- Carries torque along a robot's forearm, from a spur gear to a mitre gear. It turns inside one shaft and round another.
- Datum: spur gear end. All positions in mm.
- Outside, on 35 mm: spur gear 0 to 14; lip seal 20 to 24; needle rollers, running directly on the shaft, 52 to 72; lip seal 1,083 to 1,090; ball bearings 1,092 to 1,113 and 1,159 to 1,180; mitre gear 1,226.5 to 1,244. Both gears use 4 x 4 x 12 keys.
- Inside: a 20 mm shaft in needle cups of 26 mm outside diameter, at 24 to 40 and 1,202 to 1,218, with pressed-in seals of the same outside diameter at 2 to 6 and 1,238 to 1,242, and a 24.8 mm steady bush centred at 622, to be fixed there.
- The surrounding shaft's bore is 41 mm.
- Torque 12.4 N m rated, 31 peak; up to 2,870 rpm; greased.
- 1,000 yearly.

Needles run straight on the surface, so the shaft must be hard and ground. Buying tube in that state, 35 x 25 mm, and sawing it to 1,244 mm saves grinding a long, thin piece.

Strength is no issue: counting only the 2 mm wall under a keyseat, 31 N m gives 13 MPa. Whirling matters more. Between the needle rollers and the first ball bearing lie 1,040 mm, and the tube would whirl at about 4,000 rpm with the inner shaft in it, well above 2,870.

Both ends are bored to 26 mm for the needle cups and their seals. The keyseats are 2.5 mm deep, which leaves 2 mm of wall, so the cups sit clear of the gears' press fits. Two circlip grooves of 33 mm locate the spur gear and the first ball bearing. Two opposite M5 holes at 622 mm take screws for the bush. A slim taper at each end starts the gears.

The part in build123d (millimetres):

```python
"""Bend shaft, along z. Its spur gear end lies at z = 14, so each z is 14 more than the distance from that end."""

from collections import namedtuple
from build123d import *

FOREARM_LENGTH = 1300
ACROSS = Plane(origin=(0, 0, 0), x_dir=(0, 0, 1), z_dir=(1, 0, 0)).location  # swaps x and z
HERE = Location()
Bore = namedtuple("Bore", "at d depth kind", defaults=["drill"])  # sinks along -z of at: drill, tap, ream, sink, recess (it ends in the drill's point) or flat (milled)
Key = namedtuple("Key", "width height length sunk")


def up(z):
    return Pos(0, 0, z)


def spin(angle):
    return Rot(0, 0, angle)


def barrel(d, z0, z1, at=HERE, mode=Mode.ADD):
    with Locations(at * up((z0 + z1) / 2)):
        Cylinder(d / 2, z1 - z0, mode=mode)


def slab(sketch, z0, z1, at=HERE, mode=Mode.ADD):
    extrude(at * up(z0) * sketch, z1 - z0, dir=at.z_axis.direction, mode=mode)


def figure(points):
    """A polygon; a third number rounds that corner."""
    with BuildSketch() as outline:
        with BuildLine():
            Polyline(*[p[:2] for p in points], close=True)
        make_face()
        for x, y, r in [p for p in points if len(p) == 3]:
            fillet(outline.vertices().sort_by_distance((x, y, 0))[0], r)
    return outline.sketch


def spun(points, at=HERE, mode=Mode.ADD):
    """Revolves a half section (r, z)."""
    revolve(at * Plane.XZ.location * figure(points), at.z_axis, mode=mode)


def drill(bores):
    tools = [Solid.make_cone(0, b.d / 2, b.d / 2).moved(b.at * up(-b.d / 2)) if b.kind == "sink" else Solid.make_cylinder(b.d / 2, b.depth).moved(b.at * up(-b.depth)) for b in bores]
    tools += [Solid.make_cone(0, b.d / 2, 0.3 * b.d).moved(b.at * up(-b.depth - 0.3 * b.d)) for b in bores if b.kind == "recess"]
    if tools:
        add(tools, mode=Mode.SUBTRACT)


def key_shape(key, d, z, mode=Mode.SUBTRACT):
    """A round-ended key, or its seat, on the +x side of a shaft."""
    with BuildSketch() as outline:
        SlotOverall(key.length, key.width)
    slab(outline.sketch, d / 2 - key.sunk, d / 2 - key.sunk + key.height, up(z) * ACROSS, mode)


KEY_4 = Key(4, 4, 12, 2.5)
KEY_6 = Key(6, 6, 14, 3.5)
LOW_KEY = Key(8, 5, 32, 3)  # DIN 6885-3, for a tube
TUBE_END = 1022
ROLL_LENGTH = 78
ROLL_FACE = TUBE_END + ROLL_LENGTH
Shaft = namedtuple("Shaft", "d bore z0 z1 keys seats grooves")
SHAFT_LEAD = (0.4, 1.5)
PILOT_FLOOR = 39
PILOT_CLIP = 51
SHAFTS = {4: Shaft(50, 41, 32, TUBE_END + 48, [(KEY_4, 42), (LOW_KEY, TUBE_END + 29)], [(42, 32, 86)], [(47, 95, 97.15)]),
          5: Shaft(35, 25, 14, 1258, [(KEY_4, 21.8), (KEY_4, 1249)], [(26, 14, 54), (26, 1216, 1258)], [(33, 28, 29.6), (33, ROLL_FACE + 4.4, ROLL_FACE + 6)]),
          6: Shaft(20, 0, -19, FOREARM_LENGTH + 56, [(KEY_6, 2.5), (KEY_6, 1269)], [],
                   [(19, z, z + 1.3) for z in (10, 1258.7, FOREARM_LENGTH + PILOT_FLOOR - 1.3, FOREARM_LENGTH + PILOT_CLIP)])}
STEADY_STATION = 636
STEADY_SPOTS = [spin(angle) * Pos(17.5, 0, STEADY_STATION) * ACROSS for angle in (90, 270)]


def disc(d, bore=0):
    with BuildSketch() as outline:
        Circle(d / 2)
        if bore:
            Circle(bore / 2, mode=Mode.SUBTRACT)
    return outline.sketch


STEADY_HOLES = [Bore(at, 5, 6, "tap") for at in STEADY_SPOTS]


def shaft_ends(shaft):
    """Points (r, z) of the lead-in at each end."""
    r, (drop, length) = shaft.d / 2, SHAFT_LEAD
    return [[(r - drop, shaft.z0), (r, shaft.z0 + length)], [(r, shaft.z1 - length), (r - drop, shaft.z1)]]


shaft = SHAFTS[5]
holes = STEADY_HOLES

with BuildPart() as piece:
    spun([(shaft.bore / 2, shaft.z0), *sum(shaft_ends(shaft), []), (shaft.bore / 2, shaft.z1)])
    for key, z in shaft.keys:
        key_shape(key, shaft.d, z)
    for d, z0, z1 in shaft.seats:
        barrel(d, z0, z1, mode=Mode.SUBTRACT)
    for d, z0, z1 in shaft.grooves:
        slab(disc(shaft.d + 1, d), z0, z1, mode=Mode.SUBTRACT)
    drill(holes)

result = piece.part
```
